- In a pipette's digit counter, this pinion moves the next number wheel by one digit, 36°, each time the wheel below completes a turn. In between it must hold the next wheel still.
- It turns freely on a 1 mm steel axle and works 5.6 mm from the wheels' axis.
- Heights from the top of the lower wheel's drum, on which the pinion may rest.
- Lower wheel: a locking rim of 4.29 mm radius, height 0 to 0.7 mm, with one notch. At the notch stand two teeth of a 20-tooth gear, module 0.4, height 0 to 1.4 mm.
- Next wheel: a full 20-tooth gear, module 0.4, height 1.6 to 2.5 mm, with its drum directly above.
- The wheels are acetal. Their teeth are shifted by −0.2 and have no backlash of their own.
- Load: only the drag of the wheels. 5 to 40 °C, dry.
- Three go into each pipette: 150,000 a year.

One digit is two of the next wheel's 20 teeth, and the lower wheel has two teeth to push with. With eight teeth the pinion makes a quarter turn at each carry and always stops in the same attitude.

Every second tooth runs the full 2.25 mm. Between carries two of these long teeth straddle the locking rim and can't turn. The tooth between them points at the wheel's axis and reaches 5.6 − 2.03 = 3.57 mm from it, well inside the 4.29 mm rim. So the four short teeth begin 0.85 mm up and pass over the rim by 0.15 mm even when the pinion rests on the drum.

The height leaves 0.25 mm of play between the drums. The teeth are shifted outward by 0.2 of a module, to match the wheels, and are 0.06 mm thin, which is all the backlash in the mesh. The bore is 1.06 mm.

It is injection moulded in PA6, since acetal on acetal would wear.

The model, in OpenSCAD:

```openscad
// Carry pinion. Eight teeth; every second one reaches down to the locking rim, the others pass over it.

$fn = 96;

AXLE_D = 1;
AXLE_PLAY = 0.06;
RIM_H = 0.7;
THRUST = 0.15;
BACKLASH = 0.16;  // a tooth is thinner by so many modules
CARRY_GEAR = [0.4, 8, 0.2, BACKLASH];  // module, teeth, shift, backlash
CARRY_H = 2.25;

FLANK_STEPS = 16;
eps = 0.01;

// Involute function, in degrees.
function inv(a) = tan(a) * 180 / PI - a;

// Cubic through four points, spaced by their chords.
function cubic(p, steps) =
    let (
        a = norm(p[1] - p[0]),
        b = a + norm(p[2] - p[1]),
        c = b + norm(p[3] - p[2]),
        t = [0, a, b, c]
    )
    [for (s = [0:steps])
        let (
            u = c * s / steps,
            w = [for (i = [0:3])
                let (o = [for (j = [0:3]) if (j != i) t[j]])
                (u - o[0]) * (u - o[1]) * (u - o[2])
                    / ((t[i] - o[0]) * (t[i] - o[1]) * (t[i] - o[2]))]
        )
        w * p];

// Involute teeth of 20 degrees with backlash; a gap lies on +X.
module gear(size, keep = undef) {
    m = size[0];
    teeth = size[1];
    shift = size[2];
    backlash = size[3];
    angle = 20;
    pitch = m * teeth / 2;
    base = pitch * cos(angle);
    root = pitch + m * (shift - 1.15);
    tip = pitch + m * (shift + 0.88);

    points = [for (r = [root, (root + tip) / 2, (root + 3 * tip) / 4, tip])
        let (
            roll = acos(min(base / r, 1)),
            half = (90 + (2 * shift * tan(angle) - backlash) * 180 / PI) / teeth
                + inv(angle) - inv(roll)
        )
        [r * cos(half), r * sin(half)]];
    flank = cubic(points, FLANK_STEPS);

    circle(root + 0.02);
    for (i = is_undef(keep) ? [0:teeth - 1] : keep)
        rotate((i + 0.5) * 360 / teeth)
            polygon(concat(
                [[root / 2, 0]],
                [for (i = [0:FLANK_STEPS]) [flank[i][0], -flank[i][1]]],
                [for (i = [FLANK_STEPS:-1:0]) flank[i]]
            ));
}

module pinion() {
    difference() {
        union() {
            linear_extrude(RIM_H + THRUST)
                rotate(-22.5) gear(CARRY_GEAR, keep = [1, 3, 5, 7]);
            translate([0, 0, RIM_H + THRUST])
                linear_extrude(CARRY_H - RIM_H - THRUST)
                    rotate(-22.5) gear(CARRY_GEAR);
        }
        translate([0, 0, -eps])
            cylinder(d = AXLE_D + AXLE_PLAY, h = CARRY_H + 2 * eps);
    }
}

pinion();
```
